Oil that condenses high in a diffusion pump drips from a rim 129 mm across, and would boil off again if it struck the hot cone of the jet below; a shield has to catch it. Measured up from that cone's lip, which is 169 mm across outside, the cone narrows to a 121 mm flat shelf at 34 mm, a 102 mm barrel rises from the shelf to carry the shield, and the dripping rim is at 55 mm. The shield must stay out of the vapour jet that leaves under the lip, and pass between two blocks 188 mm apart when the stack is lifted out. It works under vacuum in silicone oil vapour, beside metal at up to 240 °C, and carries only its own weight; 300 are required per year.

The drops fall on a circle, so the shield is a cone of revolution, spun from 1 mm 304 stainless. I leave it bare, because a bright surface takes up less radiated heat from the jet, and a cooler shield boils off less oil.

A narrow flat ring of 102.2 mm bore fits the barrel with 0.1 mm a side, for tack welds. It sits 43 mm above the jet's lip. From it the cone falls at about 48° to a 172 mm edge. It stays at least 2 mm clear of the jet, so the two touch only at the barrel and little heat is conducted across.

The edge is 6 mm higher than the jet's lip, which keeps it out of the vapour stream. It is also 1.3 mm further out, so drops that run off it miss the hot cone. At about 173.5 mm over the sheet it passes the blocks with 7 mm a side.

The model, in build123d:

```python
"""Lower drip shield; z = 0 is the underside of its flat ring, 43 mm above the jet's lip."""

from build123d import *

GAP = 0.1  # a side, where pieces are welded or brazed
SHEET = 1
LOWER_NECK = 58
MIDDLE_NECK = 36
SHOULDER = 14
JET_HOLE = 8
SPIN_R = 3


def shield(opening, neck):
    return [(opening + GAP, 0), (neck - 5, 0), (neck + 28, -37)]


LOWER_SHIELD = shield(MIDDLE_NECK + SHOULDER + SHEET, LOWER_NECK)


def spun(profile, t=SHEET):
    """Section of a spinning, from its inside profile."""
    with BuildSketch(Plane.XZ) as section:
        with BuildLine():
            FilletPolyline(*profile, radius=SPIN_R)
            offset(amount=t, side=Side.LEFT)
        make_face()
    return section.sketch


profile = LOWER_SHIELD
holes = ()
t = SHEET

with BuildPart() as part:
    revolve(spun(profile, t))
    if holes:
        with Locations(*holes):
            Hole(JET_HOLE / 2, 3 * t)

result = part.part
```
